A robot's wrist hangs on one crossed roller bearing, 40 x 65 x 10 mm. Something has to clamp its outer ring into the aluminium arm.

Take the ring's exposed face as zero, positive outward. The arm's face round the ring lies at -0.2 mm, so the ring stands proud. That face is a flat land from 65 to 81 mm diameter, bounded by a wall, and you may put threads in it. On one side a pocket, 2.8 mm deeper, opens the wall and cuts the land off straight, 37 mm from the axis. The inner ring turns, and begins inside 55 mm diameter. A gear stem of 47 mm passes through the middle; the gear's back, 78.5 mm across, turns at +4.5 mm.

Swinging the load tilts the bearing with up to 100 N m. The space is greased and closed. It comes apart only when the bearing is changed. 3,000 wrists a year.

Only 4.5 mm lies between bearing and gear, and nothing may stick up into it. That calls for a flat ring with sunk screw heads.

I turn it from 42CrMo4 steel, 4 mm thick, so 0.5 mm remains to the gear while it lies flat. Aluminium would bend more under the same screws, and there is no room to thicken it.

The outside is 80.5 mm, an easy fit inside the 81 mm wall. The bore is 57 mm: it covers 4 mm of the outer ring, stays off the turning inner ring, and clears the gear stem by 5 mm.

Ten M3 countersunk screws stand on a 72 mm circle. That leaves 2 mm of aluminium between their threads and the bearing's bore. The pocket lies toward -X in the program. No screw stands at the middle of that side, where its thread would break out; the two next to it keep 1.3 mm of aluminium. Tilting pulls the worst screw with 4 × 100 / (10 × 0.072) = 560 N, well below its preload of about 2 kN. As the ring stands 0.2 mm proud, the screws press on the bearing first. But they stand 4 mm outside the rounded edge that takes their force, and at about 1.5 kN each they dish the retainer by 0.2 mm, so that its rim touches the arm. Its bore, 3.5 mm inside that edge, rises by 0.2 × 3.5 / 8 = 0.09 mm, which leaves 0.4 mm to the gear. Of each screw's 2 kN, about 1.7 kN still reaches the bearing.

That dish stresses the bore to about 370 MPa, and normalised C45 yields at about 340 MPa. So C45 is too weak here, and I use 42CrMo4, hardened and tempered to 32 HRC, which bears twice that stress at the same 4 mm. The mill delivers it in that state, and it can still be turned and drilled, so the retainer needs no heat treatment afterwards.

The part in build123d (millimetres):

```python
"""Bearing retainer."""

import math
from collections import namedtuple
from build123d import *

FOREARM = 640
O = (0, 0)
J5_AT = (FOREARM, 0)
LEAD_IN = 0.5
WAYS = {"+X": (1, 0, 0), "-X": (-1, 0, 0), "+Y": (0, 1, 0), "-Y": (0, -1, 0), "+Z": (0, 0, 1), "-Z": (0, 0, -1)}


def spot(way, level, at=O):
    """The point at a level along an axis; at holds the other two coordinates, in the order x, y, z."""
    point = list(at[:2])
    point.insert("XYZ".index(way[-1]), level)
    return Vector(*point)


def facing(way, level, at=O):
    """The plane through that point whose normal is the way."""
    return Plane(spot(way, level, at), x_dir=(0, 1, 0) if way[1] == "X" else (1, 0, 0), z_dir=WAYS[way])


def polar(radius, angle, centre=O):
    return centre[0] + radius * math.cos(math.radians(angle)), centre[1] + radius * math.sin(math.radians(angle))


def bolt_circle(diameter, count, start=0, centre=O):
    return [polar(diameter / 2, start + 360 * k / count, centre) for k in range(count)]


def belt(axis, level, circles, inset=0):
    """The face inside a band laid anticlockwise round circles (a, b, radius); a negative radius is a hollow."""
    circles = [(a, b, r - inset) for a, b, r in circles]
    pairs = list(zip(circles, circles[1:] + circles[:1]))
    normals = [math.degrees(math.atan2(q[1] - p[1], q[0] - p[0]) - math.acos((p[2] - q[2]) / math.dist(p[:2], q[:2]))) for p, q in pairs]
    edges = []
    for k, (p, q) in enumerate(pairs):
        sweep = (normals[k] - normals[k - 1]) % 360 - 360 * (p[2] < 0)
        arc = [spot(axis, level, polar(p[2], normals[k - 1] + sweep * f, p)) for f in (0, 0.5, 1)]
        edges += [Edge.make_three_point_arc(*arc), Edge.make_line(arc[2], spot(axis, level, polar(q[2], normals[k], q)))]
    return Face(Wire(edges))


def slab(axis, shape, low, high, inset=0):
    """A straight extrusion of a belt of circles, or of a sharp polygon."""
    face = belt(axis, low, shape, inset) if len(shape[0]) == 3 else Face(Wire.make_polygon([spot(axis, low, p) for p in shape]))
    return Solid.extrude(face, spot(axis, high - low))


def turned(axis, profile, at=O):
    """A closed profile of (diameter, level), revolved."""
    points = [spot(axis, level, (at[0] + d / 2, at[1])) for d, level in profile]
    return Solid.revolve(Face(Wire.make_polygon(points)), 360, Axis(spot(axis, 0, at), spot(axis, 1)))


Drilled = namedtuple("Drilled", "way top floor d points kind thread", defaults=("through", 0))  # kind: through, flat, sunk, reamed, tapped; thread: its length if blind
Bored = namedtuple("Bored", "way top floor d at fit", defaults=(O, False))
Milled = namedtuple("Milled", "way top floor outline")
Screws = namedtuple("Screws", "standard d length way seat points")
TAP_DRILL = {3: 2.5, 4: 3.3, 5: 4.2, 6: 5, 8: 6.8, 10: 8.5, 12: 10.2, 16: 14}
CLEARANCE = {3: 3.4, 4: 4.5, 5: 5.5, 6: 6.6, 8: 9, 10: 11, 12: 13.5, 16: 18}
COUNTERBORE = {3: 6, 4: 7.6, 5: 9.5, 6: 11, 8: 14, 10: 17, 12: 20}
SUNK = "ISO10642"
DRILL_POINT = 0.18  # a 140 degree point, in diameters


def sign(way):
    return 1 if way[0] == "+" else -1


def clear(screws, floor, sunk_from=None, sink=None):
    """Clearance holes for a set of screws, counterbored from a level if one is given."""
    holes = [Drilled(screws.way, screws.seat, floor, CLEARANCE[screws.d], screws.points, "sunk" if screws.standard == SUNK else "through")]
    return holes if sunk_from is None else [Drilled(screws.way, sunk_from, screws.seat, sink or COUNTERBORE[screws.d], screws.points, "flat"), *holes]


def cutters(features):
    """The solids that the features take away."""
    solids = []
    for f in features:
        out = sign(f.way)
        if isinstance(f, Milled):
            solids.append(slab(f.way, f.outline, f.floor, f.top))
            continue
        mouth = [(f.d + 2 * LEAD_IN, f.top), (f.d, f.top - out * LEAD_IN)]
        if isinstance(f, Bored):
            solids.append(turned(f.way, [(0, f.top), *(mouth if f.fit else [(f.d, f.top)]), (f.d, f.floor), (0, f.floor)], f.at))
            continue
        side = [(f.d, f.top), (f.d, f.floor), (0, f.floor)]
        if f.thread:
            core, end = TAP_DRILL[f.d] if f.kind == "tapped" else f.d - 0.2, f.top - out * f.thread
            side = [(f.d, f.top), (f.d, end), (core, end), (core, f.floor), (0, f.floor - out * core * DRILL_POINT)]
        if f.kind == "sunk":
            side[:1] = [(2 * f.d, f.top), (f.d, f.top - out * f.d / 2)]
        solids += [turned(f.way, [(0, f.top), *side], at) for at in f.points]
    return solids


Round = namedtuple("Round", "outside inside grooves", defaults=((), ()))
EDGE_BREAK = 0.4


def stepped(steps, inside=False):
    """The (diameter, z) outline of a row of steps, with a lead-in on each outer corner."""
    points, away = [], 1 if inside else -1
    for k, (d, end) in enumerate(steps):
        start = steps[k - 1][1] if k else 0
        free = [not 0 <= n < len(steps) or away * (steps[n][0] - d) > 3 * EDGE_BREAK for n in (k - 1, k + 1)]
        points += [(d + away * 2 * EDGE_BREAK, start), (d, start + EDGE_BREAK)] if free[0] else [(d, start)]
        points += [(d, end - EDGE_BREAK), (d + away * 2 * EDGE_BREAK, end)] if free[1] else [(d, end)]
    return points


def flank(module, count, thinning, steps):
    """(radius, half angle of the tooth) from root to tip of a 20 degree involute."""
    pitch = module * count / 2
    base, root, tip = pitch * math.cos(math.radians(20)), pitch - 1.25 * module, pitch + module - 0.02
    involute = lambda r: math.tan(math.acos(base / r)) - math.acos(base / r)
    half = lambda r: math.degrees((math.pi * module / 2 - thinning) / (2 * pitch) + involute(pitch) - involute(max(r, base)))
    low = max(base, root)
    return [(r, half(r)) for r in [root] * (root < base) + [low + (tip - low) * k / (steps - 1) for k in range(steps)]]


def gear_outline(teeth):
    side, edges, step = flank(teeth.module, teeth.count, teeth.thinning, 3), [], 360 / teeth.count
    for k in range(teeth.count):
        up, down = ([Vector(*polar(r, k * step + hand * a)) for r, a in side] for hand in (-1, 1))
        for points in (up, down):
            edges += [Edge.make_three_point_arc(*points[-3:])] + [Edge.make_line(*points[:2])] * (len(points) > 3)
        edges += [Edge.make_line(up[-1], down[-1]), Edge.make_line(down[0], polar(side[0][0], (k + 1) * step - side[0][1]))]
    return Wire(edges)


J5_RETAINER = 65
RETAINER_SCREWS = Screws(SUNK, 3, 12, "+Y", J5_RETAINER + 4, bolt_circle(72, 10, 18, J5_AT))


def seen_from(screws, way, level, centre=O):
    """A set of screws in the coordinates of a round piece that stands at that level and points that way."""
    plane = facing(way, level, centre)
    points = [plane.to_local_coords(spot(screws.way, screws.seat, at)) for at in screws.points]
    return screws._replace(way="+Z" if screws.way == way else "-Z", seat=round(points[0].Z, 3), points=[(p.X, p.Y) for p in points])


# 42CrMo4, hardened and tempered to 32 HRC: the screws dish it, and C45 would yield at the bore
BEARING_RETAINER = Round([(80.5, 4)], [(57, 4)])
BEARING_RETAINER_CUTS = clear(seen_from(RETAINER_SCREWS, "+Y", J5_RETAINER, J5_AT), 0)
shape = BEARING_RETAINER
features = BEARING_RETAINER_CUTS
teeth = None
keyway = None

length = shape.outside[-1][1]
section = stepped(shape.outside) + (stepped(shape.inside, True) or [(0, 0), (0, length)])[::-1]
with BuildPart() as piece:
    with BuildSketch(Plane.XZ):
        Polygon([(d / 2, z) for d, z in section], align=None)
        for d, start, end in shape.grooves:
            with Locations((d / 2, start)):
                Rectangle(d, end - start, align=Align.MIN, mode=Mode.SUBTRACT)
    revolve(axis=Axis.Z)
    if keyway:
        with BuildSketch():
            Rectangle(keyway[1], keyway[0], align=(Align.MIN, Align.CENTER))
        extrude(amount=length, mode=Mode.SUBTRACT)
    if features:
        add(cutters(features), mode=Mode.SUBTRACT)
    if teeth:
        gaps = Face(Wire.make_circle(teeth.module * (teeth.count / 2 + 2)), [gear_outline(teeth)])
        extrude(Pos(0, 0, teeth.start) * gaps, amount=teeth.end - teeth.start, dir=(0, 0, 1), mode=Mode.SUBTRACT, clean=False)

result = piece.part
```
